A forearm support slides in and out on a 15.9 mm rod, and this sleeve is the mouth of its guide. From the sleeve's outer end, the rod's axis runs 13 mm above a steel foot plate that extends from -15 to 75 mm. A tube, 22 mm outside and 16 inside, continues the guide from 33 mm inward. At 16.5 mm a hand knob with an M5 stud clamps the rod from the patient's side, 29 degrees above level, and an M6 dog-point screw enters level from the opposite side to keep the rod from turning. Nothing may project beyond the outer end. Fully drawn out, the rod keeps 83 mm in the guide while 50 N presses 210 mm outside it. The part is in view and wiped often. Annual need: 500.

The load levers the rod with 50 x 0.21 = 10.5 N m. Over the 83 mm that stay inside, that is about 130 N at the rod's inner end and 180 N at the mouth, so alignment matters more than strength. I turn the sleeve from S235, which welds readily to foot and tube, and chrome it afterwards.

It is 45 mm long and 26 mm across, so it rests on the foot plate with its axis at the asked 13 mm. The 16 mm bore runs for 33 mm, then opens into a socket of 22.1 mm, 12 mm deep, for the tube. Welding would pull a finished bore out of line, so the bore is reamed after it, in line with the tube.

The 5 mm wall gives the M5 knob about six threads and the M6 screw five. Both holes are also tapped after welding. They lie at the middle of the plain bore, clear of the thinner socket wall.

CAD program (OpenSCAD, mm):

```openscad
// Guide sleeve. z runs inward along the rod's axis from the outer end at z = 0; x points out along the knob's stud, 29 degrees above level.
// SLEEVE_X and LOCK_X count from the middle of the machine's base; only their difference, 16.5, shapes the part.

$fn = 96;

SLEEVE_D = 26;
SLEEVE_X = -150;
SLEEVE_L = 45;
SLEEVE_SOCKET = 12;
TUBE_D = 22;
SLIDE_D = 16;
LOCK_X = -133.5;
LOCK_ANGLE = 29;
SLIDE_KEY = [6, 10];

SOCKET_D = TUBE_D + 0.1;
GUIDE_TURN = LOCK_ANGLE - 180;  // the key's place round the slide, from the lock's
SLIDE_CHAMFER = 0.5;
SLEEVE_CHAMFER = 0.8;

// The half section of the sleeve, from the slide's bore out and back through the tube's socket.
module section() {
    polygon([
        [SLIDE_D / 2, SLIDE_CHAMFER],
        [SLIDE_D / 2 + SLIDE_CHAMFER, 0],
        [SLEEVE_D / 2 - SLEEVE_CHAMFER, 0],
        [SLEEVE_D / 2, SLEEVE_CHAMFER],
        [SLEEVE_D / 2, SLEEVE_L - SLEEVE_CHAMFER],
        [SLEEVE_D / 2 - SLEEVE_CHAMFER, SLEEVE_L],
        [SOCKET_D / 2, SLEEVE_L],
        [SOCKET_D / 2, SLEEVE_L - SLEEVE_SOCKET],
        [SLIDE_D / 2, SLEEVE_L - SLEEVE_SOCKET]
    ]);
}

// A hole through one wall, from the axis out along x.
module side_hole(d) {
    translate([0, 0, LOCK_X - SLEEVE_X])
        rotate([0, 90, 0])
            cylinder(d = d, h = SLEEVE_D);
}

difference() {
    rotate_extrude() section();
    side_hole(5);  // M5
    rotate([0, 0, GUIDE_TURN]) side_hole(SLIDE_KEY[0]);  // M6
}
```
